The long body of a small motor-driven slide carries two guide rails and an end plate at each end. Heights are from its underside, widths from its centre line, in mm.
- Length 245; 300 a year.
- Rails: 240 long, 12 wide, 40 apart, undersides at height 10, ten M3 screws each at pitch 25. One bears sideways; the other needs 0.5 of room for aligning.
- Each end plate: M5 screws at (±38.5, 56) and (±37, 6), up to 12 deep; 4 mm dowels at (±28, 6), 6 deep.
- Carriage: 67 wide from height 13 to 28, 70 wide to 48, 51 wide above. Its wings pass over the sides at height 66.
- Buyer's switches: M4 sliding nuts, 10 wide and 4 thick, at height 17.5.
- Bed: six M5 at pitches 100 and 60; 6 mm pins 200 apart.
- Stall load along the slide: 2,150 N.

Everything but the holes is one constant section, so this is an extrusion in 6063-T6, black anodised. The year's 300 lengths come to 74 m; milling them from 88 x 64.5 bar would make 72% of it into chips.

Each wall follows what it carries. Beside the switch slots, which are 6.5 mm deep, it is 9.5 thick. At mid-height it thins to 5, so the 70 mm wide part of the carriage runs in 78. At the rim it is 10, because the M5 threads at height 56 need metal around them. The top stops at 64.5, which is 1.5 under the wings.

The underside and the rail seats are milled after extrusion, since the rails copy their seats. One seat has a 2 mm high shoulder against its rail, and the other shoulder stands 0.5 back. The bed's M5 threads are blind, 8 deep, and its pin holes go through the thinner trough between the rails.

The model, in CadQuery:

```python
"""Base."""

import math
import cadquery as cq

WIDTH = 88
BASE_L, BASE_H = 245, 64.5
EDGE = 0.5
PITCH = {3: 0.5, 4: 0.7, 5: 0.8, 6: 1}
DOWEL_IN = 6
DOWEL_TIGHT = 3.98
REBATE = 1.5
SLOT_Z, SLOT_GAP, SLOT_LIP = 17.5, 6.4, 2  # T-slot 6, for M4 sliding nuts
SLOT_ROOM, SLOT_DEPTH = 11, 6.5
WALL, SLOT_WALL, RIM_WALL = 5, 9.5, 10
SLOT_WALL_TOP, RIM_BOTTOM = 25, 51
LEDGE_Z, SEAT_Z, TROUGH_Z, TROUGH_W = 12, 10, 8.5, 24
DIE_R = 0.5
PLATE_SCREWS = [(side * y, z) for y, z in ((38.5, 56), (37, 6)) for side in (-1, 1)]
PLATE_DOWELS = [(side * 28, 6) for side in (-1, 1)]  # at both ends
MOUNT_PITCH, MOUNT_ROWS = 100, 60  # six blind M5 in the underside, whose bare threads also earth the frame
BED_DOWEL_D, BED_DOWEL_PITCH = 6, 200  # two 6 H7 holes, parallel to the rails' shoulder, locate the axis on its machine
RAIL_W = 12
RAIL_PITCH = 25
RAIL_HOLES = 10
RAIL_GAUGE, RAIL_ROOM = 40, 0.5  # room to align the far rail to the near one
PORT_DEPTH = (14, 17)
MOUNT_DEPTH = (8, 9.5)
DOWEL_DEPTH = DOWEL_IN + 0.5
SHOULDER_Y = (RAIL_GAUGE + RAIL_W) / 2


def grid(x_pitch, y_pitch, nx=2, ny=2, centre=(0, 0)):
    return [(centre[0] + (i - (nx - 1) / 2) * x_pitch, centre[1] + (j - (ny - 1) / 2) * y_pitch) for i in range(nx) for j in range(ny)]


RAIL_SCREWS = grid(RAIL_PITCH, RAIL_GAUGE, RAIL_HOLES, centre=(BASE_L / 2, 0))
MOUNT_HOLES = grid(MOUNT_PITCH, MOUNT_ROWS, 3, centre=(BASE_L / 2, 0))
BED_DOWELS = grid(BED_DOWEL_PITCH, 0, 2, 1, (BASE_L / 2, 0))


def blind_hole(drill, deep):
    """The room of a blind hole below z = 0, with the drill's 118 degree point."""
    tip = deep + drill / 2 * math.tan(math.radians(31))
    return (
        cq.Workplane("XZ")
        .polyline([(0, 0), (0, -tip), (drill / 2, -deep), (drill / 2, 0)])
        .close()
        .revolve(360, (0, 0), (0, 1))
    )


def tapped_hole(size, depths):
    """A blind hole with its thread at full size."""
    full, deep = depths
    thread = cq.Workplane("XY").circle(size / 2).extrude(-full)
    return blind_hole(size - PITCH[size], deep).union(thread)


def at_points(plane, points, room):
    """Copies of a hole's room, sunk into the plane at the points."""
    shape = room.val()
    return cq.Workplane(plane).pushPoints(points).eachpoint(lambda loc: shape.moved(loc), True)


def base_section():
    """Corners (y, z) of the extrusion."""
    w = WIDTH / 2
    mouth, room = SLOT_GAP / 2, SLOT_ROOM / 2

    def half(shoulder):
        return [
            (w, 0), (w, SLOT_Z - mouth), (w - SLOT_LIP, SLOT_Z - mouth), (w - SLOT_LIP, SLOT_Z - room),
            (w - SLOT_DEPTH, SLOT_Z - room), (w - SLOT_DEPTH, SLOT_Z + room), (w - SLOT_LIP, SLOT_Z + room),
            (w - SLOT_LIP, SLOT_Z + mouth), (w, SLOT_Z + mouth),
            (w, BASE_H - REBATE), (w - REBATE, BASE_H - REBATE), (w - REBATE, BASE_H), (w - RIM_WALL, BASE_H),
            (w - RIM_WALL, RIM_BOTTOM), (w - WALL, RIM_BOTTOM - RIM_WALL + WALL),
            (w - WALL, SLOT_WALL_TOP + SLOT_WALL - WALL), (w - SLOT_WALL, SLOT_WALL_TOP), (w - SLOT_WALL, LEDGE_Z),
            (shoulder, LEDGE_Z), (shoulder, SEAT_Z), (TROUGH_W / 2, SEAT_Z), (TROUGH_W / 2, TROUGH_Z),
        ]

    return half(SHOULDER_Y + RAIL_ROOM) + [(-y, z) for y, z in reversed(half(SHOULDER_Y))]


def as_extruded(y, z):
    """True for a corner of the section that keeps the die's radius; the others are milled."""
    return z > 1 and (z > LEDGE_Z or abs(y) >= WIDTH / 2 - SLOT_WALL or z == TROUGH_Z)


base = (
    cq.Workplane("YZ")
    .polyline(base_section())
    .close()
    .extrude(BASE_L)
    .edges("|X")
    .filter(lambda e: as_extruded(round(e.Center().y, 3), round(e.Center().z, 3)))
    .fillet(DIE_R)
)

base = base.cut(cq.Workplane("XY").pushPoints(RAIL_SCREWS).circle(3 / 2).extrude(SEAT_Z))

underside = cq.Plane(origin=(0, 0, 0), xDir=(1, 0, 0), normal=(0, 0, -1))
base = base.cut(at_points(underside, [(x, -y) for x, y in MOUNT_HOLES], tapped_hole(5, MOUNT_DEPTH)))

for end in (
    cq.Plane(origin=(BASE_L, 0, 0), xDir=(0, 1, 0), normal=(1, 0, 0)),
    cq.Plane(origin=(0, 0, 0), xDir=(0, -1, 0), normal=(-1, 0, 0)),
):
    base = base.cut(at_points(end, PLATE_SCREWS, tapped_hole(5, PORT_DEPTH)))
    base = base.cut(at_points(end, PLATE_DOWELS, blind_hole(DOWEL_TIGHT, DOWEL_DEPTH)))

base = base.cut(cq.Workplane("XY").pushPoints(BED_DOWELS).circle(BED_DOWEL_D / 2).extrude(TROUGH_Z))

# the bed dowels' holes are the widest in the underside
base = base.faces("<Z").edges(cq.selectors.RadiusNthSelector(-1)).chamfer(EDGE)

result = base
```
